Wire on a welding robot's spool must be shielded from spatter. A curved shell, 352 mm inside diameter and 1.5 mm thick, covers 305° of the spool's rim. Your part closes the shell's back and holds it.

Take the supporting bracket's face as zero. The spool's hub turns from 3 mm outward and the spool itself, 300 mm across, from 10 mm. The axle, 34 mm in diameter at its foot, is drawn against the bracket through your part by an M12 screw on the centre line. The bracket also has an M5 thread 70 mm below the centre. The shell weighs about 1.3 kg. Number needed: 1,500 a year.

Only 3 mm is free between bracket and hub, and the piece has to be weldable to a thin shell. A flat disc of 1.5 mm DC01 does both: it leaves 1.5 mm to the turning hub and has the shell's own thickness, so the weld heats both alike.

I make it 355 mm across, flush with the outside of the shell. The shell's edge then stands on the disc and the seam is open to the torch from outside. A full disc also covers the sector that the shell leaves open, so the back of the wire is shielded all round.

The 13 mm centre hole passes the axle's screw, which clamps the disc under the axle's foot. A 5.5 mm hole 70 mm out takes the M5 screw that stops the hood from turning. It is laser-cut flat and powder coated after welding.

The model, in build123d:

```python
"""Spool disc. The bracket's face is at z = 256, z points outward to the spool and y points down."""

import math
from collections import namedtuple
from build123d import *

Skim = namedtuple("Skim", "name way level corners stock")
Pocket = namedtuple("Pocket", "name way level corners depth lead", defaults=[0])
Bore = namedtuple("Bore", "name way level points d depth lead", defaults=[0])
Spigot = namedtuple("Spigot", "name way level points d depth clear")
Drill = namedtuple("Drill", "name way level points d depth reamed", defaults=[False])
Tap = namedtuple("Tap", "name way level points d depth pitch", defaults=[None])
Sink = namedtuple("Sink", "name way level points d depth mouth")
Around = namedtuple("Around", "cut angles")  # a feature repeated round the z axis
Sheet = namedtuple("Sheet", "t radius axis level corners flanges", defaults=[()])


def rect(u0, u1, v0, v1, radius=0):
    return [(u0, v0, radius), (u1, v0, radius), (u1, v1, radius), (u0, v1, radius)]


def disc(d, centre=(0, 0)):
    return rect(centre[0] - d / 2, centre[0] + d / 2, centre[1] - d / 2, centre[1] + d / 2, d / 2)


def sense(way):
    return 1 if way[0] == "+" else -1


CENTRE = [(0, 0)]
DRAFT = 1.2
LEAD_IN = 0.5
COARSE = {3: 0.5, 4: 0.7, 5: 0.8, 6: 1, 8: 1.25, 10: 1.5, 12: 1.75, 16: 2}
SPOOL_BACK = 256
SPOOL_HOOD_R = 176
SPOOL_HOOD_T = 1.5
SPOOL_HOOD_SCREW = 70
SPOOL_DISC = Sheet(SPOOL_HOOD_T, 2, "Z", SPOOL_BACK, disc(2 * (SPOOL_HOOD_R + SPOOL_HOOD_T)))
SPOOL_DISC_CUTS = [Drill("axle screw", "-Z", SPOOL_BACK, CENTRE, 13, 2), Drill("screw", "-Z", SPOOL_BACK, [(0, SPOOL_HOOD_SCREW)], 5.5, 2)]


def plane_at(axis, level):
    """The sketch plane across an axis: its u and v are the other two coordinates in their order."""
    return {"X": Plane.YZ.offset(level), "Y": Plane.XZ.offset(-level), "Z": Plane.XY.offset(level)}[axis]


def spot(way, level, point=(0, 0), turn=0):
    """A place whose z points along the way."""
    plane = plane_at(way[1], level)
    normal = Vector([sense(way) * (way[1] == axis) for axis in "XYZ"])
    return Plane(plane.from_local_coords(point[:2]), plane.x_dir, normal).location * Rot(0, 0, turn)


def bends_of(corners):
    """Each corner's point, radius, directions in and out, and the angle by which the outline turns left there."""
    points = [Vector(c[:2]) for c in corners]
    for k, (corner, point) in enumerate(zip(corners, points)):
        before, after = (point - points[k - 1]).normalized(), (points[(k + 1) % len(points)] - point).normalized()
        yield point, corner[2] if len(corner) > 2 else 0, before, after, math.atan2(before.cross(after).Z, before.dot(after))


def grown(corners, by):
    """The outline moved outward, or inward if by is negative."""
    bends = list(bends_of(corners))
    hand = math.copysign(1, sum(bend[4] for bend in bends))
    moved = []
    for point, radius, before, after, turn in bends:
        out = (before + after).cross(Vector(0, 0, hand)).normalized() * (by / math.cos(turn / 2))
        moved.append((point.X + out.X, point.Y + out.Y, radius and max(radius + by * hand * math.copysign(1, turn), 0.5)))
    return moved


def outline(corners):
    arcs = []
    for point, radius, before, after, turn in bends_of(corners):
        back = radius * math.tan(abs(turn) / 2)
        middle = point + (after - before).normalized() * (radius / math.cos(turn / 2) - radius) if radius else None
        arcs.append((point - before * back, middle, point + after * back))
    edges = []
    for (start, middle, end), following in zip(arcs, arcs[1:] + arcs[:1]):
        if middle is not None:
            edges.append(Edge.make_three_point_arc(start, middle, end))
        if (following[0] - end).length > 1e-5:
            edges.append(Edge.make_line(end, following[0]))
    return Wire(edges)


def pad(corners, axis, low, high, mode=Mode.ADD):
    extrude(plane_at(axis, low) * Face(outline(corners)), amount=high - low, dir=[axis == a for a in "XYZ"], mode=mode)


def drafted(corners, axis, low, high, parting=0, edge=0, draft=DRAFT):
    """A body from low to high that has the outline at the parting and narrows away from it; its far edges are rounded."""
    near = min(max(parting, low), high)
    section = plane_at(axis, near) * Face(outline(grown(corners, -math.tan(math.radians(draft)) * abs(near - parting))))
    way = Vector([axis == a for a in "XYZ"])
    with BuildPart() as body:
        for far in {low, high} - {near}:
            half = Solid.extrude(section, way * (far - near))
            add(half.draft(half.faces().sort_by(getattr(Axis, axis))[1:-1], Plane(way * near, z_dir=way * (far - near)), draft))
        if edge:
            ends = body.faces().sort_by(getattr(Axis, axis))
            fillet([e for face, far in ((ends[0], low < parting), (ends[-1], high > parting)) if far for e in face.edges()], edge)
    return body.part


def pitch_of(tap):
    return tap.pitch or COARSE[tap.d]


def tap_drill(tap):
    """Diameter and full depth of the hole under a thread."""
    return round(tap.d - pitch_of(tap), 2), tap.depth + 2 * pitch_of(tap)


def hole_section(cut):
    """Half of a round feature's section: radius, height over its level."""
    r, point = cut.d / 2, math.tan(math.radians(20))
    if isinstance(cut, Tap):
        core, deep = tap_drill(cut)
        return [(0, 0), (r, 0), (r, -cut.depth), (core / 2, -cut.depth), (core / 2, -deep), (0, -deep - core / 2 * point)]
    if isinstance(cut, Drill):
        return [(0, 0), (r, 0), (r, -cut.depth), (0, -cut.depth - r * point)]
    if isinstance(cut, Sink):
        return [(0, 0), (cut.mouth / 2, 0), (r, r - cut.mouth / 2), (r, -cut.depth), (0, -cut.depth)]
    if isinstance(cut, Spigot):
        return [(r - LEAD_IN, 0), (cut.clear / 2, 0), (cut.clear / 2, -cut.depth), (r, -cut.depth), (r, -LEAD_IN)]
    if isinstance(cut, Bore) and cut.lead:
        return [(0, 0), (r + cut.lead, 0), (r, -cut.lead), (r, -cut.depth), (0, -cut.depth)]
    return rect(0, r, -cut.depth, 0)


def machine(cuts):
    """Cuts faces, pockets, bores and holes from the piece that is being built."""
    for cut in cuts:
        cut, angles = cut if isinstance(cut, Around) else (cut, [0])
        if isinstance(cut, (Skim, Pocket)):
            far = cut.level + sense(cut.way) * (cut.stock if isinstance(cut, Skim) else -cut.depth)
            pad(cut.corners, cut.way[1], *sorted((cut.level, far)), Mode.SUBTRACT)
            if isinstance(cut, Pocket) and cut.lead:
                add(drafted(grown(cut.corners, cut.lead), cut.way[1], *sorted((cut.level, cut.level - sense(cut.way) * cut.lead)), cut.level, draft=45), mode=Mode.SUBTRACT)
        else:
            tool = Solid.revolve(Plane.XZ * Face(outline(hole_section(cut))), 360, Axis.Z)
            with Locations(*[Rot(0, 0, angle) * spot(cut.way, cut.level, p) for angle in angles for p in cut.points]):
                add(tool, mode=Mode.SUBTRACT)


def folds_of(sheet, face=None):
    """Each fold: where its bend begins, where its leg begins (x outward, y along the bend), angle, leg and width."""
    face = plane_at(sheet.axis, sheet.level).location if face is None else face
    for flange in sheet.flanges:
        along = Vector(flange.end) - Vector(flange.start)
        root = face * Pos(*flange.start) * Rot(0, 0, math.degrees(math.atan2(along.Y, along.X)) - 90)
        for angle, length in flange.folds:
            pivot = sheet.t + sheet.radius if angle > 0 else -sheet.radius
            leg = root * Pos(0, 0, pivot) * Rot(0, -angle, 0) * Pos(0, 0, -pivot)
            yield root, leg, pivot, angle, length, along.length
            root = leg * Pos(length, 0, 0)
        yield from folds_of(sheet._replace(flanges=flange.lips), leg)


def fold(sheet):
    base = plane_at(sheet.axis, sheet.level)
    extrude(base * Face(outline(sheet.corners)), amount=sheet.t, dir=base.z_dir)
    for root, leg, pivot, angle, length, width in folds_of(sheet):
        hinge = Plane(root * Pos(0, 0, pivot))
        revolve(root * (Plane.YZ * Face(outline(rect(0, width, 0, sheet.t)))), Axis(hinge.origin, hinge.y_dir * -angle), abs(angle))
        extrude(leg * Face(outline(rect(0, length, 0, width))), amount=sheet.t, dir=Plane(leg).z_dir)


with BuildPart() as back:
    fold(SPOOL_DISC)
    machine(SPOOL_DISC_CUTS)

result = back.part
```
